Each front wheel's knuckle is turned by a tie rod. We need the lever between the two, for the left and the right wheel.

Positions are from the kingpin axis, on the knuckle's flat top ledge:
- Two M8 threads in the aluminium ledge, both 80 mm forward: one 21 mm inboard, one 24 mm outboard.
- The tie rod's ball stud stands 160 mm forward and 65 mm outboard. It has a plain 10 mm shank for 8 mm below its collar, then an M10 thread for a nut. The centre of its ball is 22 mm above the collar's seat.
- The rod pulls and pushes across the machine with up to 1 kN, which is what it takes to twist the wheel on the spot.
- It works in mud and is washed down often.
- Yearly need: 600, both sides together.

All three holes can lie in the plane of the ledge, so a flat plate is enough: S355, 10 mm thick, laser cut and powder coated. It has no bends and no countersinks, so the same piece turned over serves the other wheel.

The outline is a taut band round the holes, with 15 mm radius at the screws and 17 mm at the ball stud. The screw holes are 9 mm and the stud's hole is 10.2 mm.

Thickness comes from the stud. Its plain shank is 8 mm long, so a 10 mm plate lets the nut clamp before it runs out of thread.

Strength is easy. The pull acts 80 mm ahead of the screws, so the moment there is 80 N m, and the drilled section sees about 12 MPa from it. The ball stands 27 mm above the middle of the plate, so the pull also bends and twists the plate with 27 N m. If the 24 mm of steel beside the stud's hole took all of that in bending, it would see 68 MPa, against a yield of 355 MPa.

The screws decide more: 80 N m over their 45 mm spacing is 1.8 kN each, or 1.85 kN with their half of the pull, which acts at right angles to it. An M8 screw of class 8.8, tightened to 25 N m, clamps with about 16 kN and holds some 2.3 kN by friction, but only in a joint free of powder.

Coated all over, the plate is not fit to use. Powder creeps under the screws until they lose their clamp, and 0.06 to 0.08 mm of it on the wall of the stud's hole leaves less than 0.1 mm of play, which a laser-cut hole can't promise. So before coating, the stud's hole is plugged, and on both faces a 22 mm disc round it and the rear 35 mm of the plate are masked. The knuckle is painted too, and paint on the ledge would creep just the same, so the knuckle's designer is asked to mask the whole flat of the ledge, about 30 x 94 mm. What is still bare on either piece is touched up once the arm is fitted.

The model, in CadQuery:

```python
"""Steering arm.

x runs forward and y outboard from the kingpin axis; z = 0 is the middle of the plate, 5 mm above the ledge.
"""

import math
import cadquery as cq


def sin(degrees):
    return math.sin(math.radians(degrees))


def cos(degrees):
    return math.cos(math.radians(degrees))


def polar(radius, angle, centre=(0, 0)):
    return (centre[0] + radius * cos(angle), centre[1] + radius * sin(angle))


def heading(a, b):
    return math.degrees(math.atan2(b[1] - a[1], b[0] - a[0]))


PLAY = 0.1  # running and sliding fits, on the diameter
CLEAR = {3: 3.4, 4: 4.5, 5: 5.5, 6: 6.6, 8: 9, 10: 11, 12: 13.5, 16: 17.5}
KNUCKLE_HALF = 56
ARM_BOLTS = [(80, 35), (80, 80)]
PITMAN_T = 10
KNUCKLE_TIP = (160, 65)


def hull(circles):
    """A taut band round circles (x, y, r), which are given in order, anticlockwise, round it."""
    pairs = list(zip(circles, circles[1:] + circles[:1]))
    ways = [heading(a, b) - math.degrees(math.acos((a[2] - b[2]) / math.dist(a[:2], b[:2]))) for a, b in pairs]
    band = cq.Workplane("XY").moveTo(*polar(circles[0][2], ways[0], circles[0]))
    for (a, b), way, following in zip(pairs, ways, ways[1:] + ways[:1]):
        middle = way + (following - way) % 360 / 2
        band = band.lineTo(*polar(b[2], way, b)).threePointArc(polar(b[2], middle, b), polar(b[2], following, b))
    return band.close()


# coated with the stud's hole plugged and both faces masked: 22 mm round that hole, and the rear 35 mm
def make_steering_arm():
    bolts = [(x, z - KNUCKLE_HALF) for x, z in ARM_BOLTS]
    return (
        hull([(*bolts[0], 15), (*KNUCKLE_TIP, 17), (*bolts[1], 15)])
        .extrude(PITMAN_T / 2, both=True)
        .faces(">Z").workplane(origin=(0, 0, 0))
        .pushPoints(bolts).hole(CLEAR[8])
        .faces(">Z").workplane(origin=(0, 0, 0))
        .pushPoints([KNUCKLE_TIP]).hole(10 + 2 * PLAY)
    )


result = make_steering_arm()
```
